This piece ends the turn of a robot's base axis, 171° either way from zero. A steel dog on the turning part strikes it. The piece then moves along its pocket and crushes a honeycomb block.

The datum is the centre of the pocket's floor, x pointing away from the base axis, which lies at x -272. The pocket is 76 mm in x, 230 in y and 20 deep. The blocks leave the middle 70 mm free. A plate covers the pocket from z 20 to 29.5, with a window 54 mm in x and 150 in y.

At zero the dog is diametrically opposite. It is 56 mm long radially, and 26 mm wide at its inner end and 32 at its outer. It hangs from z 60, the turning part's underside, down to z 32.

The motor can press with 18 kN, which must move nothing. In a full-speed run the block yields at 79 kN over 41 mm. Make 300 a year.

It must slide freely, meet the dog flat and survive 79 kN, so it is one block of milled C45, blackened.

The foot is 75.8 x 69.8 x 19.8 mm. That is 0.2 mm under the free space in each direction: free to move, yet with little room to tip under the plate. Its lower edges have a 1 mm chamfer to clear the pocket's corners.

The lug's width follows from the angle. Contact at 171° leaves 9° between the two centre lines. The dog takes 3°, so the lug takes 6°, or about 28 mm each side at 272 mm radius. It widens from 51 to 62 mm over its 52 mm length, which puts both flanks on radii of the base axis, and the dog lands flat.

The top is at z 56: 24 mm of overlap with the dog and 4 mm below the turning part. The force acts about 24 mm above the foot, so bending at the root is 79 kN x 24 mm / 22,500 mm³ = 84 MPa, well within C45.

The part in build123d (millimetres):

```python
"""Stop slide."""

import math
from build123d import *

LEAD_IN = 1
SLIDE_WAY = (76, 230)
SLIDE_SUNK = 20
SLIDE_LENGTH = 70
SLIDE_PLAY = 0.2
SLIDE_LUG, SLIDE_WIDTH, SLIDE_HIGH = 52, (51, 62), 56


def outline(corners):
    """A face through corners (x, y) or (x, y, radius)."""
    points = [Vector(c[0], c[1]) for c in corners]
    bends = []
    for k, (point, corner) in enumerate(zip(points, corners)):
        if len(corner) < 3 or not corner[2]:
            bends.append((point, None, point))
            continue
        a, b = (points[k - 1] - point).normalized(), (points[(k + 1) % len(points)] - point).normalized()
        half, r = math.acos(a.dot(b)) / 2, corner[2]
        bends.append((point + a * (r / math.tan(half)), point + (a + b).normalized() * (r / math.sin(half) - r), point + b * (r / math.tan(half))))
    return closed(bends)


def closed(bends):
    """A face from arcs (start, middle, end) and the straights between them."""
    curves = []
    for (start, middle, end), following in zip(bends, bends[1:] + bends[:1]):
        if middle is not None:
            curves.append(Edge.make_three_point_arc(start, middle, end))
        if (Vector(end) - Vector(following[0])).length > 1e-6:
            curves.append(Edge.make_line(end, following[0]))
    return Face(Wire(curves))


def oblong(x0, x1, y0, y1, radius=0):
    return outline([(x0, y0, radius), (x1, y0, radius), (x1, y1, radius), (x0, y1, radius)])


def panel(width, height, radius=0, centre=(0, 0)):
    return oblong(centre[0] - width / 2, centre[0] + width / 2, centre[1] - height / 2, centre[1] + height / 2, radius)


def pad(face, plane, z0, z1, mode=Mode.ADD, edge=(0, 0)):
    """Extrudes a face from z0 to z1 of a plane; edge rounds the rim at each end."""
    with BuildPart() as feature:
        extrude(plane.offset(z0) * face, amount=z1 - z0, dir=plane.z_dir)
        for z, radius in zip((z0, z1), edge):
            if radius:
                fillet([e for e in feature.edges() if all(abs(plane.to_local_coords(e @ t).Z - z) < 1e-4 for t in (0, 0.5, 1))], radius)
    add(feature.part, mode=mode)


def stop_lug(length, widths):
    """It widens outward, so that slide and dog meet flat."""
    return outline([(-length / 2, -widths[0] / 2), (length / 2, -widths[1] / 2), (length / 2, widths[1] / 2), (-length / 2, widths[0] / 2)])


def slide_foot():
    return panel(SLIDE_WAY[0] - SLIDE_PLAY, SLIDE_LENGTH - SLIDE_PLAY, 2)


with BuildPart() as slide:
    pad(slide_foot(), Plane.XY, 0, SLIDE_SUNK - SLIDE_PLAY)
    chamfer(slide.edges().group_by(Axis.Z)[0], LEAD_IN)
    pad(stop_lug(SLIDE_LUG, SLIDE_WIDTH), Plane.XY, SLIDE_SUNK - SLIDE_PLAY, SLIDE_HIGH)

result = slide.part
```
